- Job: the front cross member of a tracked machine's frame. It carries a removable snow blade.
- Datum: middle of the beam; x across, y rearward, z up.
- Two frame rails, 40 mm wide, butt against its rear face at x = ±323, with their tops at z = 20.
- Bumper tubes, 40 mm square, continue from its ends at x = ±343.
- The blade's carrier, a channel 41 mm high inside, slides over it from ahead along its whole length.
- Three M8 bolts hold the carrier: upright at x = ±176, and along y at x = 0. Each runs in a welded-in steel sleeve of 14 mm outside diameter.
- Load: 1,100 N rearward on the blade's edge, up to 311 mm below the beam's axis, possibly on one corner.
- Outdoors, snow and spray; 600 a year.

The push makes 1,100 × 0.311 = 342 N m of twist, so I want a closed section. A 40 mm square tube matches the bumper tubes and leaves 1 mm of play in the 41 mm channel.

With a 2.5 mm wall the tube encloses about 1,390 mm² at mid-wall. If one end took all the twist, the shear in the plain tube would be 342,000 / (2 × 1,390 × 2.5) = 49 MPa, which S235 bears.

The tube is sawn square to 686 mm, so its ends lie flush with the rails' outer faces and give the bumper tubes a flat joint. Three through holes of 14.2 mm take the sleeves with 0.2 mm to spare. Two are upright and one runs front to back. S235 welds readily to the rails and is powder coated with the frame.

The bumper tubes are capped at their far ends and the sleeves are welded in, so without a vent the air inside would be shut in and could blow through the last weld as it heats. A 5 mm hole at x = 60, z = -12 lets it out, and drains water down to the last 3 mm. It goes through the rear wall only, since the carrier covers the other three.

CAD program (FreeCAD, mm):

```python
"""Front beam."""

import FreeCAD as App
import Part
from FreeCAD import Vector

SIDES = (1, -1)  # left, right
TUBE_R = 5
RAIL_X = 323
RAIL_W = 40
RAIL_OUT = RAIL_X + RAIL_W / 2
BEAM, BEAM_WALL = 40, 2.5
BOLT_SLEEVE_D = 14
CARRIER_BOLT_X = 176
VENT_D, VENT_X, VENT_Z = 5, 60, -12


def rounded_bar(w, h, r):
    bar = Part.makeBox(2 * RAIL_OUT, w, h, Vector(-RAIL_OUT, -w / 2, -h / 2))
    long_edges = [e for e in bar.Edges if abs(e.Length - 2 * RAIL_OUT) < 1e-6]
    return bar.makeFillet(r, long_edges)


def tube(w, h, wall, r=TUBE_R):
    return rounded_bar(w, h, r).cut(rounded_bar(w - 2 * wall, h - 2 * wall, r - wall))


beam = tube(BEAM, BEAM, BEAM_WALL)

bolt_r = BOLT_SLEEVE_D / 2 + 0.1
holes = [
    Part.makeCylinder(bolt_r, 2 * BEAM, Vector(s * CARRIER_BOLT_X, 0, -BEAM), Vector(0, 0, 1))
    for s in SIDES
]
holes.append(Part.makeCylinder(bolt_r, 2 * BEAM, Vector(0, -BEAM, 0), Vector(0, 1, 0)))

# vent and drain, through the rear wall only
holes.append(
    Part.makeCylinder(
        VENT_D / 2, 2 * BEAM_WALL, Vector(VENT_X, BEAM / 2 - BEAM_WALL, VENT_Z), Vector(0, 1, 0)
    )
)

for hole in holes:
    beam = beam.cut(hole)

result = beam
Part.show(result)
```
